- The tallest man of a self-moving chess set; it needs the traditional cross on top.
- A magnet below the board pulls it along by its foot, up to 200 mm/s, reached in 0.1 s. It must not fall over.
- Fixed parts in the sole, on the axis: magnet 8 mm in diameter and 3 mm high, set in epoxy; felt 22 mm in diameter and 0.5 mm thick over it.
- On 50 mm squares, two men side by side must let one of 24 mm through.
- Complete mass: 20 g at most.
- The rook is 59 mm high, the queen 76 mm.
- Light wood, 500 a year, lifted by its head or neck.

Height and toppling pull against each other here. I make the king 82.7 mm high, clear of the queen, on a foot of 23.6 mm. Starting takes 0.2 / 0.1 = 2 m/s². Even with its centre of gravity at mid-height, 41 mm, it would tip only at 9.81 × 11 / 41 = 2.6 m/s². The foot holds much of the wood, so the real centre lies lower.

It is turned from beech in one piece, finial included. The finial's outline already has the cross's arms, 6.8 mm wide; two milled flats then leave a slab 3 mm thick from 76 mm upwards. This saves a glued-on cross, but the slab is the part most likely to break in a fall.

The stem narrows to 10.4 mm and the head widens to 17.2 mm, which gives the fingers a hold. The magnet's pocket measures 8.2 × 3.1 mm and is left unoiled, like the sole, for epoxy and felt.

CAD program (FreeCAD, mm):

```python
"""White king."""

import math
import FreeCAD as App
import Part
from FreeCAD import Vector

FELT_D = 22
MAGNET_POCKET = (8.2, 3.1)
MAN_FOOT = [(11.4, 0, 0), (11.8, 3.6, 2), (11.3, 6, -0.6), (11.8, 9.5, 8), (8.1, 19, -0.6), (8.7, 20.7, 1)]
MEN = {
    "king": MAN_FOOT + [(6.8, 23.6, -1.6), (5.2, 47.2, -1.8), (8.5, 50.4, 1.1), (5.9, 53.2, -1), (7.6, 56, 1.1), (6.2, 58.3, -1.1),
                        (7.3, 67, -8), (8.6, 71.8, 0.9), (4.4, 73.2, 1.6), (1.6, 76.1, -1.1), (3.4, 78.5, 1.2), (1.5, 80.9, -1.1), (1.5, 81.2, 1.5)],
}
KING_CROSS_T, KING_CROSS_Z = 3, 76


def outline(rows):
    """The beads and coves of the rows, joined by tangents: (start, end) for a line, (start, middle, end, rounding) for an arc."""
    circles = [((r - rounding, z), rounding) for r, z, rounding in rows]
    at = lambda k, way: (circles[k][0][0] + circles[k][1] * math.sin(way), circles[k][0][1] - circles[k][1] * math.cos(way))
    ways = [math.atan2(b[1] - a[1], b[0] - a[0]) + math.asin((ra - rb) / math.dist(a, b)) for (a, ra), (b, rb) in zip(circles, circles[1:])]
    ways = [(way + math.pi / 2) % (2 * math.pi) - math.pi / 2 for way in ways] + [math.pi]
    steps = []
    for k in range(1, len(rows)):
        steps.append((at(k - 1, ways[k - 1]), at(k, ways[k - 1])))
        if rows[k][2]:
            steps.append((at(k, ways[k - 1]), at(k, (ways[k - 1] + ways[k]) / 2), at(k, ways[k]), rows[k][2]))
    return steps


def half_section(rows):
    """The face between an outline and its axis."""
    steps = outline(rows)
    first, last = steps[0][0], steps[-1][2]
    edges = []
    for step in steps:
        points = [Vector(x, 0, z) for x, z in step[:3]]
        curve = Part.LineSegment(*points) if len(points) == 2 else Part.Arc(*points)
        edges.append(curve.toShape())
    corners = [Vector(0, 0, last[1]), Vector(0, 0, first[1]), Vector(first[0], 0, first[1])]
    edges += Part.makePolygon(corners).Edges
    return Part.Face(Part.Wire(edges))


def turned_man(kind):
    man = half_section(MEN[kind]).revolve(Vector(0, 0, 0), Vector(0, 0, 1), 360)
    return man.cut(Part.makeCylinder(MAGNET_POCKET[0] / 2, MAGNET_POCKET[1]))


def make_king():
    king = turned_man("king")
    flats = [Part.makeBox(FELT_D, FELT_D, FELT_D, Vector(x, -FELT_D / 2, KING_CROSS_Z))
             for x in (-KING_CROSS_T / 2 - FELT_D, KING_CROSS_T / 2)]  # two flats make the finial a cross
    return king.cut(flats).removeSplitter()


result = make_king()
Part.show(result)
```
